- Middle layer of a washable wiping pad for a suction window robot. It must stop air passing through the pad.
- Below it is a microfibre cloth, above it a loop fabric that ends outside the bead. Both are bonded to it.
- All sizes are centred on the pad. The finished pad is an H, 238 x 235 mm, with corners cut by 28 mm. Notches 101 mm wide start 82 mm from the centre, on the two sides where the tracks run.
- The middle is open for the suction, 130 x 86 mm.
- Sewn edging takes 3.5 mm along every edge, inside and out.
- A bead on the robot's plate, 1.2 mm wide, runs round 196 x 122 mm and presses 0.4 mm into this layer. Inside it, ribs 14 mm apart back the layer.
- Suction above it inside the bead: 5 kPa.
- Make 20,000 a year; they are washed often.

The bead can only seal on something that is soft and airtight, so this layer is closed-cell foam. Open cells would leak sideways under the bead and soak up water.

It is 1.5 mm thick. The bead's 0.4 mm is then about a quarter of the thickness, enough to follow small unevenness without cutting through.

The outline stops 3.5 mm short of the finished pad, which gives 231 x 228 mm, and the window grows to 137 x 93 mm. The edging then closes round the edge instead of standing on the foam. From the window to the bead there remain 29.5 mm of foam lengthways and 14.5 mm across, and the plate's ribs keep suction from drawing that strip up.

A flat sheet with one outline and one window needs only a steel-rule die, and one stroke cuts both, so they stay true to each other.

CAD program (build123d, mm):

```python
"""Pad foam."""

import math
from build123d import *

PAD_SIZE, PAD_CORNER, PAD_NOTCH, PAD_WINDOW = (238, 235), 28, (101, 82), (130, 86)
PAD_ROUND = 6
HEM_W = 3.5
PAD_FOAM_T = 1.5


def opposed(points):
    return [(s * x, s * y) for s in (1, -1) for x, y in points]


def rounded(length, width, radius, inset=0, at=(0, 0)):
    with BuildSketch() as plan:
        with Locations(at):
            RectangleRounded(length - 2 * inset, width - 2 * inset, radius - inset)
    return plan.sketch


def pad_plan(inset):
    """The H of the pad, without its window."""
    x, y, cut = PAD_SIZE[0] / 2 - inset, PAD_SIZE[1] / 2 - inset, PAD_CORNER - inset * (2 - math.sqrt(2))
    notch_x, notch_y = PAD_NOTCH[0] / 2 + inset, PAD_NOTCH[1] - inset
    quarter = [(x, y - cut), (x - cut, y), (notch_x, y), (notch_x, notch_y)]
    with BuildSketch() as plan:
        Polygon(*opposed(quarter + [(-a, b) for a, b in reversed(quarter)]), align=None)
        fillet([v for v in plan.vertices() if abs(abs(v.Y) - notch_y) > 0.01], PAD_ROUND - inset)
        fillet([v for v in plan.vertices() if abs(abs(v.Y) - notch_y) < 0.01 and abs(v.X) < x / 2], PAD_ROUND / 2 + inset)
    return plan.sketch


def pad_window(grow):
    return rounded(*PAD_WINDOW, PAD_ROUND / 2, -grow)


thickness = PAD_FOAM_T
window = pad_window(HEM_W)

with BuildPart() as pad:
    with BuildSketch():
        add(pad_plan(HEM_W))
        add(window, mode=Mode.SUBTRACT)
    extrude(amount=thickness)

result = pad.part
```
